A drone's parachute leaves through a hatch in the roof, and this part keeps the hatch shut until then. x is from the aircraft's centre, z from the ground.
- Hatch: 120 × 96 mm with 32 mm corners, centred at x = -70. A tongue 54 mm wide runs forward from it to x = 7.
- The roof falls towards the tail: z = 357 at x = 34, 347 at -36, 333 at -137, 331 at -178 and 330 at -200.
- A soft gasket lies round the hatch, from 2 to 5.5 mm outside its edge.
- Magnets of 12 × 3 mm are set in the roof on the centre line, at x = 21 and x = -147, with their tops at z = 350 and z = 328. Each lies at the bottom of a round well, 15.6 mm wide and open to the top.
- The parachute's canister ends at z = 326.
- Antenna feet begin 77 mm from the centre line. On top of the left mast, at x = -164 and from z = 550 up, a satellite receiver 51 mm wide reaches in to 66.5 mm from the centre line.
- The ejector must be able to throw it straight off, with nothing to unlatch. Rain; 40 a year.

Nothing may catch when the canister fires, so there is no hinge and no latch. Two magnets in bosses under the lid meet the two in the roof, and a push from below parts them.

The lid is a 2 mm sheet of sintered PA12 that follows the roof's bends. It runs from x = 34 to -200 and is up to 116 mm wide, so it covers hatch, gasket and both magnets and clears the antenna feet by 19 mm. The satellite receiver above the left foot sets this width. The roof's flat middle has room for a sheet of 134 mm, but thrown straight up, that would pass the receiver with only 1.5 mm to spare, and a slight tilt would make it strike. At 116 mm the lid has 8.5 mm and still covers the gasket, which is 107 mm wide.

A flat sheet of that size would lift off the gasket between the magnets. A 2 mm rim therefore runs round inside the hatch with 0.4 mm of play. It stiffens the sheet. The bosses, with 0.3 mm of play in their wells, keep the lid from sliding sideways. The rim reaches 12 mm down, and less towards the tail, where it stops 1.5 mm above the canister.

CAD program (CadQuery, mm):

```python
"""Lid."""

import math
import cadquery as cq

ARM_Z = 223                                   # middle plane of the arms
HEX_AF = 28
TAIL_X = -200
CREST = (34, 20, 357)
HULL = dict(
    crest=CREST, lid_side=(-36, 67, 347), lid_rear=(-137, 63, 333), tail_side=(-178, 66, 331), tail=(TAIL_X, 25, 330))
DOOR_GAP = 0.4
LID_T, HATCH, HATCH_R = 2, (120, 96), 32
LID_W = 116                                   # at its widest, to pass the satellite receiver on the left mast
TONGUE, TONGUE_R, LID_RIM = (7, 54), 8, 12    # the hatch runs on to this x, so wide; the rim that stiffens the lid
COAMING = (8, 4.5)
LID_MAGNETS, MAGNET_D, MAGNET_H, MAGNET_BOSS, MAGNET_DROP = (21, -147), 12, 3, 15, 5
UPPER_T = 3
UPPER_LOW = ARM_Z + HEX_AF / 2
UPPER_TOP = UPPER_LOW + UPPER_T
CHUTE_X = -70
CHUTE_H = 86


def both_halves(half):
    return half + [(x, -y) for x, y in reversed(half)]


ROOF = list(HULL.values())


def roof_z(x):
    (x0, _, z0), (x1, _, z1) = next((a, b) for a, b in zip(ROOF, ROOF[1:]) if b[0] <= x <= a[0])
    return z0 + (z1 - z0) * (x - x0) / (x1 - x0)


def hatch_block(grow=0, height=40):
    """The hatch's plan round the canister's middle, and so much round it, as a block."""
    base = cq.Workplane("XY", origin=(CHUTE_X, 0, UPPER_TOP + CHUTE_H + 1.5))
    length, width = TONGUE[0] - CHUTE_X + grow, TONGUE[1] + 2 * grow
    tongue = (
        base.center(length / 2, 0).rect(length, width).extrude(height)
        .edges("|Z and >X").fillet(TONGUE_R + grow)
    )
    return (
        base.rect(HATCH[0] + 2 * grow, HATCH[1] + 2 * grow).extrude(height)
        .edges("|Z").fillet(HATCH_R + grow)
        .union(tongue)
        .edges("|Z")
        .filter(lambda e: abs(abs(e.Center().y) - width / 2) < 0.01
                and TONGUE_R + 1 < e.Center().x - CHUTE_X < HATCH[0] / 2)
        .fillet(COAMING[0] + 1 - grow)
    )


MAGNET_SEATS = [(x, 0, round(roof_z(x)) - MAGNET_DROP) for x in LID_MAGNETS]
slope = math.atan2(ROOF[0][2] - ROOF[2][2], ROOF[0][0] - ROOF[2][0])
HATCH_PLACE = cq.Plane(
    origin=(CHUTE_X, 0, roof_z(CHUTE_X)),
    xDir=(math.cos(slope), 0, math.sin(slope)),
    normal=(-math.sin(slope), 0, math.cos(slope)),
)

line = [(x, z) for x, _, z in ROOF]
rim = (
    hatch_block(-DOOR_GAP)
    .cut(hatch_block(-DOOR_GAP - LID_T))
    .intersect(cq.Workplane(HATCH_PLACE).workplane(offset=-LID_RIM).rect(400, 200).extrude(100))
)

plan = cq.Workplane("XY").polyline(both_halves([(x, y) for x, y, _ in ROOF])).close().extrude(400)
bosses = cq.Workplane("XY")
pockets = cq.Workplane("XY")
for seat in MAGNET_SEATS:
    bosses = bosses.union(cq.Workplane("XY", origin=seat).circle(MAGNET_BOSS / 2).extrude(20))
    pockets = pockets.union(cq.Workplane("XY", origin=seat).circle(MAGNET_D / 2 + 0.1).extrude(MAGNET_H))
above = (
    cq.Workplane("XZ")
    .polyline([(x, z + LID_T) for x, z in reversed(line)] + [(line[0][0], 400), (line[-1][0], 400)])
    .close()
    .extrude(80, both=True)
)

lid = (
    cq.Workplane("XZ")
    .polyline([(x, z + LID_T) for x, z in line] + line[::-1])
    .close()
    .extrude(LID_W / 2, both=True)
    .intersect(plan)
    .union(rim)
    .union(bosses)
    .cut(pockets)
    .cut(above)
)

result = lid
```
